An orange band is to close the joint between the truck's front cover and its deck. Both are plastic, and the band wraps round the front and both flanks.

Seen from above, its outside follows a front arc of R1150, corners of R110 and flanks that open 3° to 808 mm apart at the rear, 192 mm behind the foremost point. The deck's rim above slopes down 20° toward the nose, from 1277 mm above the floor at the rear. The cover's lip behind stands 3.5 mm inside the band's outside, and at the flanks the cover ends 1216 mm up. Below, the cover's shoulder meets the band's outline 61 mm under the rim at the flanks but 23 mm in the middle, stepping about 245 to 282 mm from the centre. Two M6 screws in 9 mm steel sleeves come through the lip, 288 mm from the centre and 1198 mm up.

It carries no load, but gets knocked. 400 a year.

The outline curves only in plan and the band stands upright, so it can be cut flat and then bent. That suits 400 a year: a laser cuts the blank from 3 mm ABS sheet coloured through, and it is bent hot over a simple form. Scratches stay orange, and ABS moves with heat much like the plastic parts around it.

At 3 mm it leaves 0.5 mm to the lip, which a shim fills at each screw. The top edge follows the deck's slope with a 0.4 mm seam. The band reaches 52 mm below the rim along the flanks and 18 mm in the middle, with a slanted step between. Its last 20 mm or so at the rear run level, up to 60 mm below the rim, to follow the cover's top with a gap of 0.8 mm. Elsewhere it ends above the cover's shoulder. Two 9.5 mm holes pass the sleeves, which take the screws' clamping load off the plastic.

CAD program (CadQuery, mm):

```python
"""Band, where it sits on the truck: x from the centre, y rearward from 62 mm ahead of the band's front, z up from the floor."""

import math
import cadquery as cq

SLEEVE = {5: 7, 6: 8}
SLEEVE_HOLE = {size: d + 1.5 for size, d in SLEEVE.items()}  # 9.5 for M6, which leaves the band's 9 mm sleeves 0.5 of room
SIDES = (1, -1)  # right, left
WIDTH = 990
BODY_HALF = 404
WALL_BACK = 254  # where the body ends and the mast begins
SKIN_BACK = WALL_BACK - 2
FLANK_DRAFT = 3  # lets the cover off its tool
BAND_PLAN = (62, 1150, 16, 110)
DECK_Z = 1277
DECK_SLOPE = 20
BAND_T, BAND_LOW, BAND_HIGH, SEAM = 3, 52, 18, 0.4  # depth at the flanks and at the middle; gap to the deck
BAND_STEP = (245, 282)
BAND_SCREW_X, BAND_SCREW_Z = 288, 1198
COVER_TOP = 1216


def sin(degrees):
    return math.sin(math.radians(degrees))


def cos(degrees):
    return math.cos(math.radians(degrees))


def tan(degrees):
    return math.tan(math.radians(degrees))


def both_halves(right):
    """The corners of a symmetric outline from those of its right half."""
    return list(right) + [(-x, y) for x, y in reversed(right) if x]


def band_screw(side):
    nose, radius = BAND_PLAN[:2]
    turn = math.degrees(math.asin(side * BAND_SCREW_X / radius))
    return cq.Plane(
        origin=(side * BAND_SCREW_X, nose + radius * (1 - cos(turn)), BAND_SCREW_Z),
        normal=(sin(turn), -cos(turn), 0),
    )


def plan(shape):
    """The body seen from above, run on past the mast's front."""
    nose, radius, angle, corner = shape
    tip = nose - radius * (1 / cos(angle) - 1)
    x = (BODY_HALF - (WALL_BACK - tip) * tan(FLANK_DRAFT)) / (1 - tan(angle) * tan(FLANK_DRAFT))
    y = tip + x * tan(angle)
    reach = corner * tan((90 - FLANK_DRAFT - angle) / 2)  # from the sharp corner to the ends of its arc
    nose_x, nose_y = radius * sin(angle), nose + radius * (1 - cos(angle))
    front_x, front_y = x - reach * cos(angle), y - reach * sin(angle)
    flank_x, flank_y = x + reach * sin(FLANK_DRAFT), y + reach * cos(FLANK_DRAFT)
    back_x, back_y = BODY_HALF + 60 * tan(FLANK_DRAFT), WALL_BACK + 60
    return (
        cq.Workplane("XY")
        .moveTo(-nose_x, nose_y)
        .threePointArc((0, nose), (nose_x, nose_y))
        .lineTo(front_x, front_y)
        .tangentArcPoint((flank_x, flank_y), relative=False)
        .lineTo(back_x, back_y)
        .lineTo(-back_x, back_y)
        .lineTo(-flank_x, flank_y)
        .tangentArcPoint((-front_x, front_y), relative=False)
        .close()
    )


def band_top(y):
    return DECK_Z - (WALL_BACK - y) * tan(DECK_SLOPE)


def rolled(shape, t, cutter):
    """A sheet rolled to a plan of the body and trimmed by cutter, with its edges square to it."""
    sheet = plan(shape).extrude(2 * DECK_Z).faces("not (|Z or >Y)").vals()
    panels = [
        cq.Solid.makeSolid(face.thicken(-t).Shells()[0])
        for wall in sheet
        for face in wall.intersect(cutter.val()).Faces()
    ]
    return cq.Workplane(obj=panels[0].fuse(*panels[1:]))


level = COVER_TOP + 2 * SEAM
side = (
    cq.Workplane("YZ")
    .polyline([
        (0, band_top(0) - SEAM),
        (SKIN_BACK, band_top(SKIN_BACK) - SEAM),
        (SKIN_BACK, level),
        (WALL_BACK - (DECK_Z - BAND_LOW - level) / tan(DECK_SLOPE), level),
        (0, band_top(0) - BAND_LOW),
    ])
    .close()
    .extrude(WIDTH, both=True)
)
notch = both_halves([
    (BAND_STEP[0], band_top(0) - BAND_HIGH),
    (2 * BAND_STEP[1] - BAND_STEP[0], band_top(0) + BAND_HIGH - 2 * BAND_LOW),
])
notch = cq.Solid.extrudeLinear(
    cq.Wire.makePolygon([cq.Vector(x, 0, z) for x, z in notch], close=True),
    [],
    cq.Vector(0, WALL_BACK, WALL_BACK * tan(DECK_SLOPE)),
)

band = rolled(BAND_PLAN, BAND_T, side.cut(cq.Workplane(obj=notch)))
for s in SIDES:
    band = band.cut(cq.Workplane(band_screw(s)).workplane(offset=1).circle(SLEEVE_HOLE[6] / 2).extrude(-6))

result = band
```
